In a sheet punching unit this sleeve guides an 11.08 mm punch, lands on the sheet and holds it down while the punch withdraws. With its lower face at rest as zero, it slides in a 19.05 mm bore from 0 to 29.5 mm and must sink 8.6 mm; a strip at 27.5 to 29.5 mm, its end 8.3 mm from the axis, stops its rise and, its screw slackened, draws back 2 mm to let the sleeve in or out, a lifter spring of 20.7 mm inside diameter pushes up at 49.8 mm, and a die spring of 16.8 mm inside diameter presses down at 59.8 mm with up to 4.3 kN. A removable 2 mm wire must cross the punch at 54.8 mm, 5.4 mm off the axis, with its bow gripping the sleeve; the lower face is reground by up to 3 mm, and the yearly need is 1,000.

Two sliding fits and a face that lands on steel at every stroke call for a hard part: 42CrMo4, turned, hardened to about 50 HRC, ground to 19.02 mm outside and honed to 11.11 mm inside. Each fit has 0.03 mm play.

A 25 mm collar, 10 mm high, stands between the springs. A 15.9 mm spigot above it centres the die spring. The wire passes through a 2.1 mm cross hole, and its bow snaps into a round-bottomed groove at the same height.

The flat for the stop strip lies 7.9 mm from the axis, so the strip catches 1.2 mm of the sleeve. It is 15 mm long, enough for the 8.6 mm stroke plus 3 mm of regrinding. The 1 mm chamfer at the foot leads the sleeve into its bore, and a shallow relief under the collar lets the grinding wheel run out.

CAD program (build123d, mm):

```python
"""Guide."""

from build123d import *

DIE_HEIGHT = 88.9
SHUT_HEIGHT = 212.7
NOSE_TOP = 127
ARM_UNDER = 97.5
BORE = 19.05  # 3/4 in H7: guide bore and die seat in line
BREAK = 0.5
GUIDE_BORE = 11.11  # for a 7/16 in punch shank
DIE_ENTRY = 1  # of the point at the shut height
PUNCH_LENGTH = SHUT_HEIGHT - DIE_HEIGHT + DIE_ENTRY
POINT_BACK = 6.8
HEAD_HEIGHT = 8
STRIPPER_FREE = 64
STRIPPER_PRELOAD = 0.2
STRIPPER_FITTED = STRIPPER_FREE - STRIPPER_PRELOAD
GUIDE_D = BORE - 0.03
GUIDE_LEAD = 1  # chamfer that leads it past the guide retainer into its bore
COLLAR_D, COLLAR_HEIGHT, COLLAR_TOP = 25, 10, POINT_BACK + PUNCH_LENGTH - HEAD_HEIGHT - STRIPPER_FITTED
COLLAR_Z = COLLAR_TOP - COLLAR_HEIGHT
SPIGOT_D, GUIDE_SPIGOT = 15.9, 5  # centres the stripper spring
GROOVE_D, GROOVE_WIDTH, GROOVE_Z = 20.6, 2.2, COLLAR_Z + COLLAR_HEIGHT / 2
RELIEF_D, RELIEF_Z = GUIDE_D - 0.6, COLLAR_Z - GROOVE_WIDTH / 2  # for the grinding wheel
CLIP_HOLE = 2.1
CLIP_Y = 5.4
RETAINER_THICK = 2
GUIDE_FLAT, GUIDE_FLAT_LENGTH = 7.9, 15  # its lower end stops the guide's rise
GUIDE_FLAT_Z = NOSE_TOP - RETAINER_THICK - ARM_UNDER
UP = (Align.CENTER, Align.CENTER, Align.MIN)

with BuildPart() as guide:
    Cylinder(GUIDE_D / 2, COLLAR_Z, align=UP)
    with Locations((0, 0, COLLAR_Z)):
        Cylinder(COLLAR_D / 2, COLLAR_HEIGHT, align=UP)
        Cylinder(SPIGOT_D / 2, COLLAR_HEIGHT + GUIDE_SPIGOT, align=UP)
    rims = guide.edges().filter_by(GeomType.CIRCLE).group_by(Axis.Z)
    chamfer(rims[0], GUIDE_LEAD)
    chamfer(rims[-1], BREAK)
    fillet(rims[-2].sort_by(SortBy.RADIUS)[0], BREAK)
    Hole(GUIDE_BORE / 2)
    with BuildSketch(Plane.XZ):
        with Locations((GROOVE_D / 2, GROOVE_Z), (RELIEF_D / 2, RELIEF_Z)):
            SlotOverall(COLLAR_D, GROOVE_WIDTH, align=(Align.MIN, Align.CENTER))
    revolve(axis=Axis.Z, mode=Mode.SUBTRACT)
    with Locations((-GUIDE_FLAT, 0, GUIDE_FLAT_Z)):  # the guide retainer rides here
        Box(GUIDE_D, GUIDE_D, GUIDE_FLAT_LENGTH, align=(Align.MAX, Align.CENTER, Align.MIN), mode=Mode.SUBTRACT)
    with Locations(Plane.YZ), Locations((CLIP_Y, GROOVE_Z)):
        Hole(CLIP_HOLE / 2)

result = guide.part
```
